This deck joins a deep-sea vehicle's welded aluminium frame to its float and thrusters. Millimetres from the tether, x port, y aft.

- Frame: rails 80 wide, x ±950, y −1,400 to 1,500; beams at y −1,360, −860, ±100, 880, 1,460.
- M20 float rods: (±330, −1,110), (±750, −1,110), (±635, −650), (±815, −650), (0, ±260), (0, ±660), (±250, 0), (±772.5, 700), (±772.5, 1,300), (±950, −600), (±950, 280).
- Vertical jets, 308 across: (±730, ±300), (±200, 1,080).
- Level thrusters, 0.9 kN, 200 below: (±400, −430), (±520, 1,130). Each: four M12, 180 × 65, near row 40 ahead, turned 30° (front inboard, rear outboard).
- M8 pairs, 56 apart along x: (−400, −1,480), (−110, −1,480), (440, −1,480), (±560, −1,515), (0, −1,240), (0, −1,130), (0, 1,370), (±160, 1,375), (±470, 1,370).
- 40 mast: (−830, −1,510).
- One yearly.

So many neighbours meet here that one plate is the surest way to keep them in place. It is 6061-T6, to weld to the aluminium frame, laser-cut and then drilled in a jig.

At 12 mm it gives the thrusters' M12 bolts a thread one diameter long. A thruster's 0.9 kN, 200 mm below, tips its foot with 180 N m. Over rows 65 mm apart that is about 1.4 kN a bolt.

The sides end 10 mm inside the rails' outer faces, which leaves a ledge for the weld. Ahead of the rails a lip runs on to y −1,560, for the cameras, lamps and mast.

Windows 340 mm wide let the six vertical jets through. The others take out weight between the beams and rods. Those along the sides come in mirrored pairs, and all have rounded corners. A 100 mm hole in the middle passes the tether.

The part in CadQuery (millimetres):

```python
"""Top deck."""

import cadquery as cq

SIDES = (1, -1)  # port, starboard

CLEARANCE = {8: 9, 20: 22}  # ISO 273 medium
V_BOX = (80, 80, 10)  # width, height, wall
V_BOW, V_STERN, V_HALF = -1400, 1500, 1000
RAIL_X = 950
TOP_DECK_T, LIP_Y, LIP_HALF = 12, -1560, 880
TOP_DECK_WINDOWS = [(730, -305, 340, 330), (730, 330, 340, 360), (215, 1130, 340, 400), (540, -1220, 240, 160), (300, 480, 380, 620), (0, -980, 220, 120), (540, -990, 560, 150), (0, -460, 300, 260),
                    (380, -735, 300, 130), (810, 1080, 180, 260), (580, 0, 480, 90)]  # mirrored to starboard
TETHER_HOLE = 50
LAMP_RAIL_Y = -1510
MAST_D = 40
MAST_X = -830
FOAM_GAP = 5
BAY_Y, CORE_HALF = (-820, 500), 540
BOW_RODS, CORE_RODS, STERN_RODS, PLANK_RODS = (330, 750), (260, 660), (700, 1300), (-600, 280)
BAY_BLOCK_SPOT = (725, -650)
BAY_RODS = (-90, 90)
TOWER_ROD = 250
MOUNT_BOLTS = [(x, z) for x in (-90, 90) for z in (40, 105)]
DRIVE_SPOTS, DRIVE_TOE = ((400, -430), (520, 1130)), 30  # the four level ones
PAN_SPOT = (0, -1130)
SMALL_FOOT = (8, [(-28, 0), (28, 0)])
HANGING_UNITS = [*[("Camera", (x, -1480)) for x in (-400, -110, 440)], ("Camera", (0, 1370)), ("CTD probe", (160, 1375)), ("Altimeter", (-160, 1375))]
STANDING_UNITS = [*[("Lamp", (s * 560, -1515)) for s in SIDES], ("Obstacle sonar", (0, -1240)), ("Transponder", (470, 1370)), ("Strobe", (-470, 1370))]
DRIVE_THRUSTERS = [cq.Location((s * x, y, 0), (0, 0, 1), 180 + s * e * DRIVE_TOE) for (x, y), e in zip(DRIVE_SPOTS, (-1, 1)) for s in SIDES]

BOW_BLOCK_Y = (V_BOW + BAY_Y[0]) / 2
STERN_BLOCK_X = (CORE_HALF + FOAM_GAP + V_HALF) / 2
LONG_RODS = [*[(s * x, BOW_BLOCK_Y) for s in SIDES for x in BOW_RODS], *[(0, -y) for y in CORE_RODS], *[(s * STERN_BLOCK_X, y) for s in SIDES for y in STERN_RODS],
             *[(s * BAY_BLOCK_SPOT[0] + x, BAY_BLOCK_SPOT[1]) for s in SIDES for x in BAY_RODS], *[(s * TOWER_ROD, 0) for s in SIDES]]
SHORT_RODS, THROUGH_RODS = [(s * RAIL_X, y) for s in SIDES for y in PLANK_RODS], [(0, y) for y in CORE_RODS]

edge = RAIL_X + V_BOX[0] / 2 - 10
side = [(LIP_HALF, LIP_Y), (LIP_HALF, V_BOW + 10), (edge, V_BOW + 10), (edge, V_STERN - 10)]
deck = (
    cq.Workplane("XY")
    .polyline(side + [(-x, y) for x, y in side[::-1]])
    .close()
    .extrude(-TOP_DECK_T)
    .edges("|Z and (not <Y)")
    .fillet(20)
    .edges("|Z and <Y")
    .fillet(40)
)

for x, y, wide, high in TOP_DECK_WINDOWS:
    window = (
        cq.Workplane("XY")
        .pushPoints(list({(x, y), (-x, y)}))
        .rect(wide, high)
        .extrude(-TOP_DECK_T)
        .edges("|Z")
        .fillet(30)
    )
    deck = deck.cut(window)

thruster_bolts = [(place * cq.Location((u, v, 0))).toTuple()[0] for place in DRIVE_THRUSTERS for u, v in MOUNT_BOLTS]

# Bolt holes for bought units
thread, feet = SMALL_FOOT
units = [*HANGING_UNITS, *STANDING_UNITS, ("Rotator case", PAN_SPOT)]
unit_bolts = [(x + u, y + v) for _, (x, y) in units for u, v in feet]

result = (
    deck.pushPoints([(0, 0)])
    .hole(2 * TETHER_HOLE)
    .pushPoints([(MAST_X, LAMP_RAIL_Y)])
    .hole(MAST_D + 0.1)
    .pushPoints(LONG_RODS + SHORT_RODS + THROUGH_RODS)
    .hole(CLEARANCE[20])
    .pushPoints(thruster_bolts)
    .hole(12)
    .pushPoints(unit_bolts)
    .hole(CLEARANCE[thread])
)
```
